- Job: crossbar that carries two instrument arms, one at each end, and slides ±10 mm across a headrest.
- Datum: x 0 at the drive pinion, y 0 mid-width, z 0 underside; y positive to the rear.
- Guide: a slot 46.08 wide and 27.06 high.
- Arms butt at x -105.5 and 102. Each has an octagonal tenon 20 wide, 18 high, corners cut by 6, 18 long, centred at z 13.5, with an M5 thread across it 6.5 from the butting face. Either arm must fit either end, without play.
- Each arm may load its end with 16.7 Nm.
- Rack: 56 x 5.8 x 10.1 high, at the front from z 16.2; M2 screws at x ±21, z 19.2.
- Drive pinion: 16 across its teeth, over the rack from y -23 to -17, its axis at z 32.7; it dips 2.3 mm below the bar's top.
- Stop pin: 4 mm, at x 0, y 0, rising 4 mm into the bar.
- Locks press down with 240 N near x ±83, onto brass sills at x ±88.
- Five a year.

Freedom from play at the ends is the hard part, and a close-fitting socket alone would not give it. I make both sockets octagons whose two rear flanks match the tenon exactly, while the other faces stand at least 0.1 mm clear. An M5 bolt from behind pulls the tenon into that V. Both ends are alike, so the arms can swap. Each socket is 18.5 mm deep, so the arm seats on its shoulder and not on its tip.

The bar is milled from 6061 and hard anodised 25 µm, because it slides in its guide and is clamped on brass. Two pockets from below lighten it. They leave 6 mm side walls, about 1.7 mm at the corners of the rack's recess, and a 6 mm roof, on which a lock presses when the bar is well off centre.

A slot 24 mm long runs over the 4 mm pin and ends the travel at (24 - 4) / 2 = 10 mm each way. The rack lies in a recess 6 mm deep, so its face stays 0.2 mm behind the bar's and can't rub in the guide.

CAD program (FreeCAD, mm):

```python
"""X bar. x and y are the brief's, but the brief's z 0 lies at z 83.3 here."""

import FreeCAD as App
import Part
from FreeCAD import Vector
from math import cos, sin, tan

COARSE = {1.6: 0.35, 2: 0.4, 2.5: 0.45, 3: 0.5, 4: 0.7, 5: 0.8, 6: 1}
CLEAR = {1.6: 1.8, 2: 2.2, 3: 3.4, 4: 4.5, 5: 5.5, 6: 6.6}
SIDES = (-1, 1)
X, Y, Z = Vector(1, 0, 0), Vector(0, 1, 0), Vector(0, 0, 1)


def both(half):
    """A symmetric outline from its half at positive second coordinates."""
    return [*half, *[(u, -v) for u, v in half[::-1] if v]]


SEAT_BOLT_HEAD = 9.5
X_TRAVEL = 10
KNOB_Z = 116
BAR_HW, BAR_Z, BAR_ENDS = 23, (83.3, 110.3), (-105.5, 102)
TENON_L, TENON_HW, TENON_HH, TENON_FLANK, TENON_PLAY = 18, 10, 9, 6, 0.1  # an octagon, alike at both ends of the bar
TENON_Z, TENON_BOLT_X, TENON_BOLT_Y = sum(BAR_Z) / 2, 6.5, 17.5  # its bolt draws it into the V of the mortise's two rear flanks, which leaves no play and holds 25 N m
TENON_BOLTS = [end - s * TENON_BOLT_X for s, end in zip(SIDES, BAR_ENDS)]
RACK_MODULE, RACK_PINION, RACK_L, RACK_W, RACK_BOTTOM, RACK_SCREWS = 0.8, 18, 56, 6, 99.5, (-21, 21)
RACK_PITCH_Z = KNOB_Z - RACK_MODULE * RACK_PINION / 2


def outline(corners, r):
    """A face through corners, each rounded to radius r."""
    runs = []
    for before, p, after in zip(corners[-1:] + corners[:-1], corners, corners[1:] + corners[:1]):
        a, b = (before - p).normalize(), (after - p).normalize()
        half = a.getAngle(b) / 2
        middle = (a + b).normalize()
        runs.append((p + a * (r / tan(half)), p + middle * (r / sin(half) - r), p + b * (r / tan(half))))
    edges = []
    for run, following in zip(runs, runs[1:] + runs[:1]):
        edges.append(Part.Arc(*run).toShape())
        edges.append(Part.LineSegment(run[-1], following[0]).toShape())
    return Part.Face(Part.Wire(edges))


def plan(corners, r, z0, z1):
    """Extrudes an (x, y) outline from z0 to z1."""
    return outline([Vector(x, y, z0) for x, y in corners], r).extrude(Z * (z1 - z0))


def across(corners, r, x0, x1):
    """Extrudes a (y, z) outline from x0 to x1."""
    return outline([Vector(x0, y, z) for y, z in corners], r).extrude(X * (x1 - x0))


def oblong(u0, u1, v0, v1):
    return [(u0, v0), (u1, v0), (u1, v1), (u0, v1)]


def hole(at, way, d, depth):
    return Part.makeCylinder(d / 2, depth, Vector(*at), way)


def tapped(at, way, d, length):
    """A blind tapped hole at its major diameter; the tap drill goes two pitches deeper."""
    pitch = COARSE[d]
    return [hole(at, way, d, length), hole(at, way, d - pitch, length + 2 * pitch)]


def tenon_section(play):
    """The octagon of a tenon, or with play that of its mortise; the two rear flanks are the same in both."""
    w, h, v = TENON_HW, TENON_HH, TENON_FLANK
    half = [(w + play, h - v - play), (w - v - play, h + play), (v - w - play, h + play), (-w - 2 * play, h - v)]
    return [(y, TENON_Z + z) for y, z in both(half)]


bottom = BAR_Z[0] + 0.02
bar = Part.makeBox(BAR_ENDS[1] - BAR_ENDS[0], 2 * BAR_HW, BAR_Z[1] - bottom, Vector(BAR_ENDS[0], -BAR_HW, bottom))

cuts = [
    plan(oblong(-RACK_L / 2 - 3.3, RACK_L / 2 + 3.3, -BAR_HW - 5, RACK_W - BAR_HW), 3.2, RACK_BOTTOM, BAR_Z[1]),
    plan(oblong(-RACK_L / 2, RACK_L / 2, -BAR_HW - 5, RACK_W - BAR_HW + 2.5), 3.2, RACK_PITCH_Z - 2, BAR_Z[1]),
]
for s, end, x in zip(SIDES, BAR_ENDS, TENON_BOLTS):
    cuts += [
        plan(oblong(s * 28, s * 79, 6 - BAR_HW, BAR_HW - 6), 6, BAR_Z[0], BAR_Z[1] - 6),
        across(tenon_section(TENON_PLAY), 3.3, end, end - s * (TENON_L + 0.5)),
        hole((x, BAR_HW, TENON_Z), -Y, CLEAR[5], BAR_HW),
        hole((x, TENON_BOLT_Y, TENON_Z), Y, SEAT_BOLT_HEAD, BAR_HW),
    ]
cuts.append(plan(oblong(-X_TRAVEL - 2, X_TRAVEL + 2, -4, 4), 2, BAR_Z[0], BAR_Z[0] + 5))
for x in RACK_SCREWS:
    cuts += tapped((x, RACK_W - BAR_HW, RACK_BOTTOM + 3), Y, 2, 5)

for tool in cuts:
    bar = bar.cut(tool)

result = bar.removeSplitter()
Part.show(result)
```
